One air valve works all the cylinders of a robot's gripper, and it rides on the gripper's round steel column. This part joins the two.

Seen from the front, from the valve's centre, x right and y up:
- valve body 72 × 116, 44 deep, 0.9 kg, with a flat back;
- two M6 × 50 screws pass through it at (24, 48) and (24, −48);
- column 130 outside, its axis upright at x = −32. It ends at y = 40, and its top 25 is a solid head, welded on all round at y = 15;
- above that sits a bought swivel of the same diameter, which must not be heated or fixed to. It is bolted on from above after all welding. Its lowest 23 turn with the column; the ring above, from y = 64, does not.

The valve has to come off from the front with a hex key. There is no reaching behind it. The arm jolts it at every start and stop. 400 a year.

Since nobody can hold a nut behind the valve, the threads belong in the plate. The M6 screws are 50 long and the valve takes 44, so 6 mm of plate uses all of the remaining thread, one diameter deep.

The plate is 90 × 116: as tall as the valve, and 9 wider on each side, so the whole back is supported but for the top left corner. It touches the column along a line at x = −32, 13 inside its left edge. It can be welded there from both sides, below y = 40 only, as the swivel takes no weld. The head's seam at y = 15 is first ground flush where the plate crosses it.

The plate ends 6 below the swivel's ring. With a whole top left corner, its top 18 mm would lie against the swivel's foot with no gap, and paint or a slight lean from welding would keep the swivel from seating. So that corner is cut out, 33 wide and 20 high. That leaves 3 mm beside the swivel and 96 mm of weld, and the valve's stiff back bridges the cut-out.

Both threaded holes lie 56 from that line. The column's surface has fallen 32 mm back by then, so a tap can run right through, and weld heat stays away from the threads.

S235 suits the weld. The outline is laser-cut, with 8 mm on its three whole corners and 2 inside the cut-out, then the two holes are drilled and tapped.

The part in CadQuery (millimetres):

```python
"""Valve plate."""

import cadquery as cq

VALVE_PLATE = (90, 116)
VALVE_PLATE_THICK = 6
SWIVEL_CUTOUT, CUTOUT_CORNER = (33, 20), 2  # at the top left; its inner radius ends level with the swivel's foot
VALVE_TAPS, TAP_D = [(24, 48), (24, -48)], 6

size = VALVE_PLATE
thickness = VALVE_PLATE_THICK
corner = 8

cutout = (
    cq.Workplane("XY")
    .center(-size[0] / 2, size[1] / 2)  # half of it each way lies off the plate
    .rect(2 * SWIVEL_CUTOUT[0], 2 * SWIVEL_CUTOUT[1])
    .extrude(thickness)
    .edges("|Z")
    .fillet(CUTOUT_CORNER)
)

taps = cq.Workplane("XY").pushPoints(VALVE_TAPS).circle(TAP_D / 2).extrude(thickness)

result = (
    cq.Workplane("XY")
    .rect(*size)
    .extrude(thickness)
    .edges("|Z")
    .fillet(corner)
    .cut(cutout)
    .cut(taps)
)
```
